Inside a robot's elbow, a wheel and a pinion run in semi-fluid grease, in a housing that is open on one side. Design the lid. Origin: the wheel's axis; the pinion's is 49 mm below it.

The housing has a recess for the lid, shaped as two overlapping circles of 90 mm (wheel) and 76 mm (pinion). The gear rooms inside are 68 and 54 mm across. The recess will be cut 3 mm deeper than your lid is thick. The flat back of a reducer, 90 mm across and centred on the wheel, enters it and presses on the lid from outside. Four M4 screws draw housing and reducer together through it, on a radius of 39.5 mm, at −15°, 55°, 125° and 195° from horizontal.

The wheel's 42 mm hub passes through, at up to 4,800 rpm, and the reducer has its own seal round it. From the reducer's back to the wheel is 4 mm, and to the pinion 3.5 mm. No grease may get out. 150 a year.

Only 3.5 mm lies between the reducer and the pinion, so the lid must be thin and flat. I use 2 mm sheet, which leaves 1.5 mm to the pinion and 2 mm to the wheel. A milled lid would gain nothing here.

The outline follows the recess with 0.3 mm of play all round, so the lid drops in and centres itself. A 46 mm hole clears the spinning hub by 2 mm, and four 4.5 mm holes let the screws through. Those screws clamp it between housing and reducer, bedded in sealant on both faces, for grease passes the hub's gap and reaches the reducer's back.

The weak place is the pinion's end, which reaches past the reducer and has no screw of its own. There the sheet's stiffness and the sealant on an 11 mm wide ledge must hold the grease, which is under little pressure. The outer face has a weak stretch too: where the reducer's rim crosses the pinion's room, for some 49 mm, no ledge presses the lid onto the reducer, and again only stiffness and sealant close the joint.

Stainless 304, cut by laser from cold-rolled sheet, is smooth enough to seal on, and needs no coating that could wear off into the gears.

The model, in build123d:

```python
"""Gear lid. Bedded in sealant, and clamped between housing and reducer."""

import math
from typing import NamedTuple
from build123d import *

class Reducer(NamedTuple):
    """A hollow reducer unit. Its flange stands on z = 0 and its output looks up; sizes in pairs are (diameter, length), bolt circles (diameter, count, thread).
    The output has a socket for the cable tube, grip deep, and a dowel hole (diameter, radius)."""
    flange: tuple
    rear: tuple
    front: tuple
    output: tuple
    case_bolts: tuple
    output_bolts: tuple
    hub: float
    bore: float
    tube: float
    grip: float
    dowel: tuple = ()

    @property
    def face(self):
        return self.flange[1] + self.front[1] + self.output[1]


def polar(radius, angle, x=0, y=0):
    return x + radius * math.cos(math.radians(angle)), y + radius * math.sin(math.radians(angle))


PITCH = {3: 0.5, 4: 0.7, 5: 0.8, 6: 1, 8: 1.25, 10: 1.5, 12: 1.75, 16: 2, 18: 1}
CLEAR = {3: 3.4, 4: 4.5, 5: 5.5, 6: 6.6, 8: 9, 10: 11, 12: 13.5, 16: 17.5}
DOWN = (Align.CENTER, Align.CENTER, Align.MAX)
J4_GEAR = Reducer(flange=(110, 9), rear=(90, 26), front=(90, 10), output=(70, 3), case_bolts=(101, 8, 4), output_bolts=(56, 8, 5), hub=42, bore=29, tube=26, grip=14, dowel=(5, 28))
J4_MODULE = 1
J4_TEETH = (54, 44)
J4_DROP = J4_MODULE * sum(J4_TEETH) / 2
LID_T = 2
LID_D = (J4_GEAR.rear[0], 76)
BELL_AT = [polar(39.5, angle) for angle in (-15, 55, 125, 195)]


def tap_drill(d):
    return round((d - PITCH[d]) * 20) / 20


def drilled_depth(holes):
    return holes.depth + 3 * PITCH[holes.d] if holes.kind == "tapped" and not holes.through else holes.depth


def drill(*patterns):
    for holes in patterns:
        with Locations(holes.face), Locations(*holes.points):
            Cylinder(holes.d / 2, holes.depth, align=DOWN, mode=Mode.SUBTRACT)
            if drilled_depth(holes) > holes.depth:
                Cylinder(tap_drill(holes.d) / 2, drilled_depth(holes), align=DOWN, mode=Mode.SUBTRACT)
            if holes.kind == "pointed":
                with Locations((0, 0, -holes.depth)):
                    Cone(0, holes.d / 2, 0.3 * holes.d, align=DOWN, mode=Mode.SUBTRACT)
            if holes.counterbore:
                Cylinder(holes.counterbore[0] / 2, holes.counterbore[1], align=DOWN, mode=Mode.SUBTRACT)
            if holes.countersink:
                Cone(0, holes.countersink / 2, holes.countersink / 2, align=DOWN, mode=Mode.SUBTRACT)


def pierce(points, d):
    with Locations(*points):
        Circle(d / 2, mode=Mode.SUBTRACT)


def plate(blank, thickness, *patterns):
    with BuildPart() as piece:
        extrude(blank, thickness)
        drill(*patterns)
    return piece.part


def gear_lid_blank():
    with BuildSketch() as blank:
        for y, d in zip((0, -J4_DROP), LID_D):
            with Locations((0, y)):
                Circle(d / 2 - 0.3)
        pierce([(0, 0)], J4_GEAR.hub + 4)
        pierce(BELL_AT, CLEAR[4])
    return blank.sketch


result = plate(gear_lid_blank(), LID_T)
```
